- Fills the gap between a steel plate on a radiator and the wall of a plant room, above an air opening.
- Datum: the plate's front face; y from its middle, z from the radiator's foot.
- Plate: 3 thick, y ±730, z 1,378 to 1,635, with a fold standing forward along its lower edge.
- Fourteen M6 threads in the plate, at y 0, ±215, ±430 and ±645, z 1,440 and 1,600. Screws M6 x 12 with flat round heads.
- Wall: flat plaster or concrete from z 1,400 up, uneven by a few millimetres.
- Warm air up to about 80 °C, outdoor air and ozone on one side, constant slight vibration.
- Yearly need: 60.

A wall is never quite flat, so the seal must be soft and fairly thick. The screws set the limit: of their 12 mm, 3 must stay in the plate. A sheet of 8 leaves 4.

I choose EPDM, which stands heat, weather and ozone. The piece is cut flat from sheet, 1,400 x 220, with corners of radius 10 that do not start to peel. It reaches from z 1,410 to 1,630, clear of the plate's fold below and 5 short of its top edge.

The holes are 7, so the rubber can shift a little over the M6 screws as it is pressed. Screws every 215 keep it from bulging between them.

The heads stand about 3 mm in front of the rubber. They will touch the wall first, and drawing them in flush is not enough: the rubber must still give by the wall's few millimetres, and the steel heads stop it. As drawn, the sheet does not seal an uneven wall. Before it is made, it needs a strip of soft closed-cell EPDM, 40 wide, 15 thick and 1,400 long, glued along its front between the two rows of screws, from z 1,500 to 1,540. Pressed to 10, the strip still fills hollows 5 deep, and the heads stay over 6 clear of the wall's general face. The model still lacks this strip.

CAD program (FreeCAD, mm):

```python
"""Apron seal. Rubber sheet that seals against the wall of the engine room."""

import FreeCAD as App
import Part
from FreeCAD import Vector

PACK_HALF_W = 700
APRON_Z0 = 1375
APRON_Z1 = 1635
SEAL_SCREWS = [(i * 215, z) for i in range(-3, 4) for z in (1440, 1600)]
X = Vector(1, 0, 0)

z0, z1 = APRON_Z0 + 35, APRON_Z1 - 5
sheet = Part.makeBox(8, 2 * PACK_HALF_W, z1 - z0, Vector(0, -PACK_HALF_W, z0))
corners = [e for e in sheet.Edges if e.BoundBox.XLength > 1]
sheet = sheet.makeFillet(10, corners)

holes = [Part.makeCylinder(7 / 2, 8 + 2, Vector(-1, y, z), X) for y, z in SEAL_SCREWS]

result = sheet.cut(Part.makeCompound(holes))
Part.show(result)
```
